Two finned coils in an air conditioner are laced with copper hairpins, whose open ends all come out on one side. This part joins each hairpin to the next, so that refrigerant runs through a coil in one path.

Neighbouring tube ends are parallel, flush and always 21 mm apart between centres, whether the pair lies upright or at a slant. Each is 7.3 mm outside with a bore of 6.44 mm, and stands 7 mm proud of the coil's end plate. The ends are plain; we don't want to bell them. Joints are brazed by torch and need a lap of at least 5 mm. Other pipes pass 21 mm beyond the tube ends.

The refrigerant is R134a at up to 26 bar. The part sees condensate in one coil and outdoor air in the other. One of them also gets a 7 mm sensor pocket brazed beside its crown. There are 21 joints in a unit, so plan for 42,000 a year.

Since the hairpins stay plain, the bend has to go inside them. Tube of 6.35 x 0.5 mm enters the 6.44 mm bore with 0.09 mm of play, a good gap for braze. It saves belling 42 tube ends per unit.

It is soft copper, bent through a half turn at 10.5 mm radius, so the legs are 21 mm apart. As every pair has that spacing, one part fits all 21 places.

Each leg has 10 mm of straight: 6 mm for the lap and 4 mm bare, which keeps the curve out of the joint. At 26 bar the pressure pushes with 2.6 x π/4 x 6.44² = 85 N on a leg. Over π x 6.35 x 6 = 120 mm² of braze, that is 0.7 MPa. The wall sees 2.6 x 6.35 / (2 x 0.5) = 16.5 MPa, low for soft copper.

Fitted, the crown stands 17.7 mm beyond the tube ends, inside the 21 mm available.

The part in FreeCAD (millimetres):

```python
"""Return bend."""

import FreeCAD as App
import Part
from FreeCAD import Vector

TUBE_PITCH = 21
RETURN_LEG = 10
LINE_D = 6.35
LINE_WALL = 0.5


def u_rod(leg, d):
    r = TUBE_PITCH / 2
    circle = Part.makeCircle(d / 2, Vector(0, -r, 0), Vector(-1, 0, 0))
    section = Part.Face(Part.Wire(circle))
    turn = section.revolve(Vector(0, 0, 0), Vector(0, 0, -1), 180)
    leg_1 = section.extrude(Vector(leg, 0, 0))
    leg_2 = section.rotated(Vector(0, 0, 0), Vector(0, 0, 1), 180).extrude(Vector(leg, 0, 0))
    return turn.multiFuse([leg_1, leg_2]).removeSplitter()


def u_tube(leg, d, wall):
    """A half turn about the origin, one tube pitch wide; the legs end at x = leg."""
    return u_rod(leg, d).cut(u_rod(leg, d - 2 * wall))


# of the next smaller tube, in place of belled hairpin ends
bend = u_tube(RETURN_LEG, LINE_D, LINE_WALL)

result = bend
Part.show(result)
```
